This piece covers the back of the hand between knuckles and wrist in an air-driven rehabilitation glove. Coordinates: X toward the thumb, Y toward the palm, Z toward the fingers, in mm.

- Upper edge at z = 226, sewn to the finger backs: from x = -54 to 60.5, crown at y = -36.
- Lower edge at z = 177, sewn to a wrist band: from x = -42.5 to 43, crown at y = -29.5.
- Both side edges butt against the palm pieces in the plane y = 0.
- Two drive brackets with flat feet are fixed through it by 2.2 mm studs. On the little finger's side these are at (-50.7, -9.5, 223.4) and (-49.0, -8.0, 214.7); on the thumb's side at (58.4, -7.1, 222.8) and (56.9, -8.6, 214.1).
- A snagged air line can pull 29 N on one bracket.
- Hook tape near the thumb must grip the outer face.
- Worn on skin, with sweat; 6,000 a year.

The back of a hand curves both across and along, and it narrows by about 29 mm toward the wrist. A flat blank would wrinkle there, so I stretch 1.5 mm neoprene over a heated hand-shaped pad and let it set and cool there, then trim and pierce it. Stretched cold, it would spring back flat and draw the holes out of place. Its napped outer face gives the hook tape its loops.

The bracket feet are flat, so I keep the cloth straight from z = 226 down to 208, where all four studs pass, and let it curve only below that. The stud holes are 3 mm, which leaves 0.4 mm round each stud for cloth that never lies quite true. The 29 N is then carried by the clamped area round the studs as well as by the edges of the holes.

Both side edges are trimmed to the plane y = 0, so they butt against the palm pieces and can be zigzagged without a ridge on the skin.

The model, in CadQuery:

```python
"""Wrap back."""

import cadquery as cq

CLOTH = 1.5
STUD_HOLE = 3
HEIGHT = 12.5  # from the eye's centre to the bracket's underside
STUD_PITCH = 9
PINCH = 0.1
BACK_Y = HEIGHT - PINCH
DIGITS = {
    "little": ((-46, 15.5, 216), (-12.5, 8, -72)),
    "thumb": ((82, -2, 217.5), (11, -8, 54)),
}
WRIST = cq.Location((16, 21, 0), (0, 0, 1), -8)
CUFF_SEAM = 226
WRIST_SEAM = 177
WRAP_BACK = {
    CUFF_SEAM: [(-54, 0), (-52.5, -8.5), (-49, -16), (-44, -26), (-36.5, -30.5), (-25, -33), (-11.5, -36), (1, -34), (15, -33.5), (34, -27.5), (49, -18.5), (57.5, -8), (60.5, 0)],
    208: [(-49, 0), (-47, -7.5), (-44.5, -14.5), (-40, -23.5), (-33, -29.5), (-23, -33), (-11, -35), (1, -35), (14, -34), (33, -28.5), (46.5, -20), (56, -9), (58.5, 0)],
    193: [(-44.5, 0), (-43.5, -7), (-41.5, -13), (-37, -20), (-30.5, -25.5), (-21, -29.5), (-11, -31.5), (0, -32.5), (12.5, -31.5), (29.5, -26.5), (42, -19), (50.5, -9), (53, 0)],
    WRIST_SEAM: [(-42.5, 0), (-41.5, -6.5), (-39.5, -12), (-35, -17.5), (-29, -22), (-20, -26), (-10, -28.5), (0, -29.5), (11, -28.5), (25, -24), (35, -17.5), (41.5, -8.5), (43, 0)],
}
WRAP_PALM = {
    CUFF_SEAM: [(-49, 14), (-29, 23), (1, 24), (29, 23), (54, 14)],
    208: [(-44, 15), (-26, 24), (1, 25), (28, 25), (51, 16)],
    193: [(-39, 16), (-22, 24), (1, 25.5), (24, 25.5), (45.5, 17)],
    WRIST_SEAM: [(-36, 16), (-19, 24), (0, 24.5), (19, 25.5), (37, 17.5)],
}


def arch(points):
    return cq.Edge.makeSpline(points, parameters=list(range(len(points))))


def cloth_section(face, inside):
    return cq.Wire.assembleEdges([
        arch(face),
        cq.Edge.makeLine(face[-1], inside[-1]),
        arch(inside[::-1]),
        cq.Edge.makeLine(inside[0], face[0]),
    ])


def seat(digit):
    """The frame of the digit's first bracket."""
    start, (spread, lift, roll) = DIGITS[digit]
    return (
        cq.Location(start)
        * cq.Location((0, 0, 0), (0, 1, 0), spread)
        * cq.Location((0, 0, 0), (1, 0, 0), lift)
        * cq.Location((0, 0, 0), (0, 0, 1), roll)
    )


def seam_at(ring):
    """The fraction of the ring's length at which the back meets the palm, at y = 0."""
    low, high = 0.4, 0.7
    for _ in range(40):
        middle = (low + high) / 2
        if ring.positionAt(middle).y < 0:
            low = middle
        else:
            high = middle
    return (low + high) / 2


def wrap_curves():
    """The face and the inside of the wrap's back at each height. A row more holds it straight under the inlets."""
    (top, upper), (under, lower), *rest = [(z, WRAP_BACK[z] + WRAP_PALM[z][::-1]) for z in WRAP_BACK]
    halfway = [((a + c) / 2, (b + d) / 2) for (a, b), (c, d) in zip(upper, lower)]
    curves = []
    for z, row in [(top, upper), ((top + under) / 2, halfway), (under, lower), *rest]:
        ring = cq.Edge.makeSpline([cq.Vector(x, y, z) for x, y in row], periodic=True)
        seam = seam_at(ring)
        spots = [seam * n / 24 for n in range(25)]
        face = [ring.positionAt(s) for s in spots]
        inside = [p + cq.Vector(0, 0, CLOTH).cross(ring.tangentAt(s)) for p, s in zip(face, spots)]
        inside[0].y = inside[-1].y = 0
        curves.append((face, inside))
    return curves


def wrap(rows):
    return cq.Solid.makeLoft([cloth_section(*curves) for curves in rows])


def wrap_studs():
    return [
        WRIST.inverse * seat(digit) * cq.Location((0, BACK_Y, side * STUD_PITCH / 2)) * cq.Location((0, 0, 0), (1, 0, 0), 90)
        for digit in ("little", "thumb")
        for side in (-1, 1)
    ]


part = cq.Workplane(obj=wrap(wrap_curves()))
for stud in wrap_studs():
    part = part.cut(cq.Workplane(cq.Plane(stud)).circle(STUD_HOLE / 2).extrude(3 * CLOTH, both=True))

result = part
```
